We need three of these a year. The plate ties a motor's output to the bottom of a hollow ball, through rubber that softens knocks.

Datum: the motor axis and the plate's underside.

- Below: a support ring, 54.94 mm outside and 43 mm bore, with three M2 threads on a 24.5 mm radius at 30°, 150° and 270°.
- Four bought grommets on an 11 mm radius at 45°, 135°, 225° and 315°. They are made for a 4 mm hole in 1 mm sheet.
- Centre: a stop collar locates here by a 12.3 mm spigot, and the motor's 9 mm hub passes through it.
- Ball wall: 35.5 mm from the axis at the underside, wider above.

Loads: 0.3 N·m about the axis. In a 50 mm slip, about 220 N (estimated) presses down through the collar. Dry indoor use.

The grommets fix the thickness at 1 mm, so strength has to come from the alloy. The plate spans the ring's 43 mm bore with the knock landing in the middle. In 7075-T6 I estimate that it yields at about 380 N, against 220 N asked. In 6061-T6, with little more than half the yield strength, that falls to about 210 N, which is too little. The estimate still needs a test.

A flat plate with plain holes suits laser cutting, with nothing to set up but the sheet. It is then deburred and anodised.

The centre hole is 12.5 mm, 0.1 mm clear of the collar's spigot all round. That leaves 2.75 mm of metal to each 4 mm grommet hole. Three 2.2 mm holes take the ring screws. At 70 mm across, the plate stays 0.5 mm inside the ball's wall.

The part in CadQuery (millimetres):

```python
"""Floor plate."""

import math
import cadquery as cq


def around(radius, count, first=0):
    return [(radius * math.cos(a), radius * math.sin(a)) for a in (math.radians(first + 360 * k / count) for k in range(count))]


M2_CLEAR = 2.2
FLOOR_D = 70
FLOOR_T = 1  # brass-coloured aluminium
RING_SCREWS = around(24.5, 3, -90)
HORN_R = 11
HORN_TURN = 45
HORN_SCREWS = around(HORN_R, 4, HORN_TURN)
GROMMET_WAIST = 4
STOP_HOLE = 12.5

plate = (
    cq.Workplane("XY")
    .circle(FLOOR_D / 2)
    .circle(STOP_HOLE / 2)
    .pushPoints(HORN_SCREWS)
    .circle(GROMMET_WAIST / 2)
    .pushPoints(RING_SCREWS)
    .circle(M2_CLEAR / 2)
    .extrude(FLOOR_T)
)

result = plate
```
